Design the driven arm between shoulder and elbow of a drawing toy. Datum: shoulder axis, z = 0 at the arm's underside.

The shoulder's shaft has a 10.6 mm round with a flat 4.7 mm toward +x at z = 7.2, and tapers by 0.55° a side to 10.46 mm and 4.63 mm at z = 0. Above lies a flange, with a 2.2 x 6.5 screw coming down at (8.2, 0). The elbow is at (62, −42). There the forearm turns above z = 8 on a pin, whose 5.8 mm spigot with flats 4.6 mm apart reaches from z = 7.9 to 5.6 and takes a 2.6 x 8 screw from below.

The arm swings 45° toward −y and 50° back. It leaves the body through a wall of radius 53.6 about (−26.4, 0), open from 39° on the −y side to 48° on the other; keep within z = −0.5 to 7.7 there. At x = 13 a stop meets its back flank at y = 3.8.

The elbow carries 0.2 N and a tipping moment of 15 N·mm. 100,000 a year.

A straight arm would cross the wall about 50° round at full forward swing, outside the opening. An L, with its first leg along x and a bend of radius 27, crosses at about 25° and stays inside.

The bend has a price: the load at the elbow twists the first leg with up to 0.2 x 42 + 15 = 23 N·mm. An open channel with 1.5 mm walls has a torsion constant of about 21 mm⁴ and would twist by some 0.08 rad. A solid bar of 7.6 x 7.2 mm has about 420 mm⁴. So the ABS moulding stays nearly solid, with 14 round cores, 2.6 mm across and 4.4 mm deep, to thin the section.

The hub is 15.6 mm across, with a tapered keyed hole and a pilot for the screw. The elbow's boss is 18 mm across and 7.92 mm high, which leaves 0.08 mm under the forearm. It has a flatted socket for the spigot, a sunk seat for the screw head and a ring-shaped core from below.

The part in CadQuery (millimetres):

```python
"""Right upper arm."""

from math import radians, sqrt, tan
import cadquery as cq

DRAFT = 1
CORE_DRAFT = 0.6
PIN_DRAFT = 0.55
PLAY = 0.2
PLATE = 2
END_PLAY = 0.08
SMALL_PILOT = 1.75
LARGE_CLEAR = 3
LARGE_BOSS = 5.6
ARM_OUT, ARM_AHEAD, ARM_BEND = 62, 42, 27
LEVEL = 8
LINK_H, ARM_H, LINK_W, LINK_ROUND, LINK_BLEND = LEVEL - END_PLAY, 7.2, 7.6, 0.9, 2.5
ARM_CORES = 14
ARM_CORE_D = 2.6
ARM_CORE_H = 4.4
HUB_D, KEY_D, KEY_FLAT, HUB_SCREW_X = 15.6, 10.6, 4.7, 8.2
ELBOW_D = 18
SPIGOT_D, SPIGOT_FLATS, SPIGOT_L = 5.8, 4.6, 2.3
ELBOW_SCREW_SEAT = LINK_H - SPIGOT_L - PLAY - PLATE


def post(places, d, root, tip, draft=CORE_DRAFT):
    """Round bosses, or cored holes, d across at the tip and drafted toward the root."""
    wide = d + 2 * abs(tip - root) * tan(radians(draft))
    low, high = (wide, d) if tip > root else (d, wide)
    cone = cq.Solid.makeCone(low / 2, high / 2, abs(tip - root), cq.Vector(0, 0, min(root, tip)))
    return cq.Workplane("XY").pushPoints(places).eachpoint(cone)


def bores(places, d, mouth, end):
    """Holes over tapered core pins: d across at the mouth, a little less at their end."""
    return post(places, d - 2 * abs(end - mouth) * tan(radians(PIN_DRAFT)), mouth, end, PIN_DRAFT)


def turned(*profile):
    """A body of revolution about z, from (radius, z) corners."""
    return cq.Workplane("XZ").polyline(profile).close().revolve(360, (0, 0, 0), (0, 1, 0))


def double_flat(d, flats, top, depth):
    """A round with two flats, drafted downward from height top."""
    x, y = flats / 2, sqrt(d**2 - flats**2) / 2
    return (
        cq.Workplane("XY", origin=(0, 0, top))
        .moveTo(x, -y)
        .lineTo(x, y)
        .threePointArc((0, d / 2), (-x, y))
        .lineTo(-x, -y)
        .threePointArc((0, -d / 2), (x, -y))
        .close()
        .extrude(-depth, taper=PIN_DRAFT)
    )


def keyed_round(grow, depth, draft):
    """A round with one flat, drafted downward from the top of the arm."""
    r, x = KEY_D / 2 + grow, KEY_FLAT + grow
    y = sqrt(r**2 - x**2)
    return (
        cq.Workplane("XY", origin=(0, 0, ARM_H))
        .moveTo(x, -y)
        .lineTo(x, y)
        .threePointArc((-r, 0), (x, -y))
        .close()
        .extrude(-depth, taper=draft)
    )


def beam(place, d, height):
    """A link's bar with rounded top edges, blended into its knuckle (place, diameter)."""
    x, y = place
    side, rim = LINK_W / 2, d / 2 - 0.1
    bend_x, bend_y = x - ARM_BEND, -ARM_BEND
    # centre of the blend, from the knuckle's centre, and where it meets the rim
    out = side + LINK_BLEND
    up = sqrt((rim + LINK_BLEND) ** 2 - out**2)
    rim_x, rim_y = (v * rim / (rim + LINK_BLEND) for v in (out, up))
    return (
        cq.Workplane("XY")
        .moveTo(0, side)
        .lineTo(bend_x, side)
        .tangentArcPoint((x + side, bend_y), relative=False)
        .lineTo(x + side, y + up)
        .tangentArcPoint((x + rim_x, y + rim_y), relative=False)
        .threePointArc((x, y - rim), (x - rim_x, y + rim_y))
        .tangentArcPoint((x - side, y + up), relative=False)
        .lineTo(x - side, bend_y)
        .tangentArcPoint((bend_x, -side), relative=False)
        .lineTo(0, -side)
        .threePointArc((-side, 0), (0, side))
        .close()
        .extrude(height, taper=DRAFT)
        .faces(">Z")
        .edges()
        .fillet(LINK_ROUND)
    )


def knuckle(at, d):
    return post([at], d - 0.2, 0, LINK_H, DRAFT).faces(">Z").edges().fillet(0.3)


def elbow_bore(arm, at):
    """The lower knuckle is keyed and screwed to the pin. It is cored from below."""
    hub, rim = SPIGOT_D / 2 + 1.8, ELBOW_D / 2 - 1.6
    roof = LINK_H - 1.7
    groove = turned((hub - 0.1, 0), (rim + 0.1, 0), (rim, roof), (hub, roof))
    socket = double_flat(SPIGOT_D + 0.05, SPIGOT_FLATS + 0.05, LINK_H, SPIGOT_L + PLAY)
    screw = (
        cq.Workplane("XY", origin=(*at, ELBOW_SCREW_SEAT))
        .circle(LARGE_CLEAR / 2)
        .extrude(LINK_H - ELBOW_SCREW_SEAT)
    )
    return (
        arm.cut(groove.translate((*at, 0)))
        .cut(socket.translate((*at, 0)))
        .cut(post([at], LARGE_BOSS, 0, ELBOW_SCREW_SEAT, DRAFT))
        .cut(screw)
    )


elbow = (ARM_OUT, -ARM_AHEAD)
path = (
    cq.Workplane("XY")
    .lineTo(ARM_OUT - ARM_BEND, 0)
    .tangentArcPoint((ARM_OUT, -ARM_BEND), relative=False)
    .lineTo(*elbow)
    .wire()
    .val()
)

arm = (
    beam(elbow, ELBOW_D, ARM_H)
    .union(post([(0, 0)], HUB_D, 0, ARM_H, DRAFT))
    .union(knuckle(elbow, ELBOW_D))
)

# a row of round cores leaves the bent arm stiff in torsion
first = (HUB_SCREW_X + 4.5) / path.Length()
last = 1 - (ELBOW_D / 2 + 1.5) / path.Length()
cores = path.positions([first + (last - first) * k / (ARM_CORES - 1) for k in range(ARM_CORES)])
arm = arm.cut(post([(p.x, p.y) for p in cores], ARM_CORE_D, 0, ARM_CORE_H, DRAFT))

arm = elbow_bore(arm, elbow)
arm = (
    arm.cut(keyed_round(0.03, ARM_H, PIN_DRAFT))
    .cut(keyed_round(0.4, 0.4, 45))
    .cut(bores([(HUB_SCREW_X, 0)], SMALL_PILOT, ARM_H, 0))
)

result = arm
```
